This double-acting piston turns the pinion of a pneumatic swivel unit. It slides in a 14 mm bore whose axis lies 11 mm from the pinion's; the pinion has module 0.6, 20 teeth and 20 degrees pressure angle. Measured from the pinion's axis at mid-stroke, the piston must end 23.5 mm to the left and 21.5 mm to the right, where stops meet it, and it travels 9.4 mm each way, plus 0.3 mm of adjustment. The pinion's window opens the bore for 5.7 mm to either side, and no seal or guide may reach it. The left end holds a bought shock absorber, 6 × 25 mm with a 2 mm rod, which must be replaceable from that end; the left stop is an 11 mm steel disc. Air reaches 8 bar and the teeth carry 417 N. Make 1,200 a year.

Teeth and stop face both need a hard skin over a tough core, so the piston is 16MnCr5: turned, drilled, toothed, case-hardened and ground.

The body is 13.8 mm across. Only two PTFE guide rings and two lip seals touch the bore, set 4.5 and 1.75 mm in from the ends. At full travel the right guide groove still stops about 0.7 mm short of the window.

Fifteen tooth gaps cover the stroke. They are cut in a flat 30.6 mm long, so the pinion's tips never meet the round body. The teeth are 8.1 mm wide at the tips.

The absorber lies in a 6.1 mm hole that ends 3.6 mm past the middle of the teeth, with 1.2 mm of steel left under the tooth roots. A shim and a circlip in an 8 mm counterbore hold it, so it comes out from the left. Round that counterbore remains the steel ring that rests on the stop.

The part in build123d (millimetres):

```python
"""Rack piston. Along Z, its left end toward -Z, its teeth toward X. The origin lies on its own axis, opposite the pinion's axis at mid-stroke."""

from math import pi, radians, tan
from typing import NamedTuple
from build123d import *

BORE = 14
BORE_Z = 11                     # the bore's axis from the pinion's
MODULE, TEETH, PRESSURE_ANGLE, BACKLASH = 0.6, 20, 20, 0.05
PITCH_R = MODULE * TEETH / 2
LEAD_IN = 0.3
RACK_D, RACK_LEFT, RACK_RIGHT = 13.8, -23.5, 21.5
RACK_GAPS, RACK_FLAT = 15, 15.3
RACK_PITCH_LINE = BORE_Z - PITCH_R
GUIDE_IN = 4.5
GUIDE_GROOVE_W = 1.6
GUIDE_ROOT = 12
SEAL_IN, SEAL_W, SEAL_ROOT = 1.75, 1.9, 11                              # lip seal 14 x 11 x 1.6
GUIDES_AT, SEALS_AT = ((RACK_LEFT + inward, RACK_RIGHT - inward) for inward in (GUIDE_IN, SEAL_IN))
ABSORBER_L = 25
ABSORBER_HOLE = 6.1
RETAINER_BORE, RETAINER_ROOT, RETAINER_IN, RETAINER_T, RETAINER_GROOVE_W = 8, 8.4, 0.8, 0.8, 0.9        # DIN 472
ABSORBER_SHIM_T = 0.5
ABSORBER_NOSE = RACK_LEFT + RETAINER_IN + RETAINER_T + ABSORBER_SHIM_T
POINT_ANGLE = 118


class Drilling(NamedTuple):
    """A hole from its mouth along a direction. Depths are to the end of the full diameter."""
    at: tuple
    along: tuple
    d: float
    depth: float
    thread: float = 0
    thread_depth: float = 0
    flat: bool = False


def drill(holes):
    """Cuts the holes from the piece that is being built."""
    foot = (Align.CENTER, Align.CENTER, Align.MIN)
    for hole in holes:
        mouth = Plane(origin=hole.at, z_dir=hole.along)
        with Locations(mouth):
            Cylinder(hole.d / 2, hole.depth, align=foot, mode=Mode.SUBTRACT)
            if hole.thread:
                Cylinder(hole.thread / 2, hole.thread_depth, align=foot, mode=Mode.SUBTRACT)
        if not hole.flat:
            with Locations(mouth.offset(hole.depth)):
                Cone(hole.d / 2, 0, hole.d / 2 / tan(radians(POINT_ANGLE / 2)), align=foot, mode=Mode.SUBTRACT)


def half_section(points):
    """The sketch of a turned shape about Z, from (diameter, z) corners."""
    with BuildSketch(Plane.XZ) as sketch:
        Polygon(*[(d / 2, z) for d, z in points], align=None)
    return sketch.sketch


def band(inner, outer, middle, width):
    """The section of a groove or plain ring."""
    return half_section([(inner, middle - width / 2), (outer, middle - width / 2), (outer, middle + width / 2), (inner, middle + width / 2)])


def lead_in(at, along, d, size=LEAD_IN):
    """Chamfers the mouth of a bore."""
    with Locations(Plane(origin=at, z_dir=along)):
        Cone(d / 2 + size, d / 2, size, align=(Align.CENTER, Align.CENTER, Align.MIN), mode=Mode.SUBTRACT)


PZ = (0, 0, 1)


def rack_outline():
    c = LEAD_IN
    return [(RACK_D - 2 * c, RACK_LEFT), (RACK_D, RACK_LEFT + c), (RACK_D, RACK_RIGHT - c), (RACK_D - 2 * c, RACK_RIGHT)]


RACK_GROOVES = [*((SEAL_ROOT, at, SEAL_W) for at in SEALS_AT), *((GUIDE_ROOT, at, GUIDE_GROOVE_W) for at in GUIDES_AT)]
ABSORBER_HOLES = [Drilling((0, 0, RACK_LEFT), PZ, d, end - RACK_LEFT, flat=True) for d, end in ((ABSORBER_HOLE, ABSORBER_NOSE + ABSORBER_L), (RETAINER_BORE, ABSORBER_NOSE + 0.2))]
RETAINER_GROOVE = (RETAINER_ROOT, RACK_LEFT + RETAINER_IN + RETAINER_GROOVE_W / 2, RETAINER_GROOVE_W)

slope, half_gap = tan(radians(PRESSURE_ANGLE)), pi * MODULE / 4 + BACKLASH / 4
flanks = [(RACK_PITCH_LINE + h * MODULE, half_gap + h * MODULE * slope) for h in (-1.25, 1)]
with BuildPart() as part:
    revolve(half_section([(0, RACK_LEFT), *rack_outline(), (0, RACK_RIGHT)]), Axis.Z)
    for root, at, width in RACK_GROOVES:
        revolve(band(root, BORE, at, width), Axis.Z, mode=Mode.SUBTRACT)
    with BuildSketch(Plane.XZ):
        with Locations((RACK_PITCH_LINE + MODULE, 0)):
            Rectangle(BORE, 2 * RACK_FLAT, align=(Align.MIN, Align.CENTER))
        with GridLocations(0, pi * MODULE, 1, RACK_GAPS):
            Polygon(*[(x, -w) for x, w in flanks], *flanks[::-1], align=None)
    extrude(amount=BORE, both=True, mode=Mode.SUBTRACT)
    drill(ABSORBER_HOLES)
    revolve(band(ABSORBER_HOLE, *RETAINER_GROOVE), Axis.Z, mode=Mode.SUBTRACT)
    lead_in((0, 0, RACK_LEFT), PZ, RETAINER_BORE)

result = part.part
```
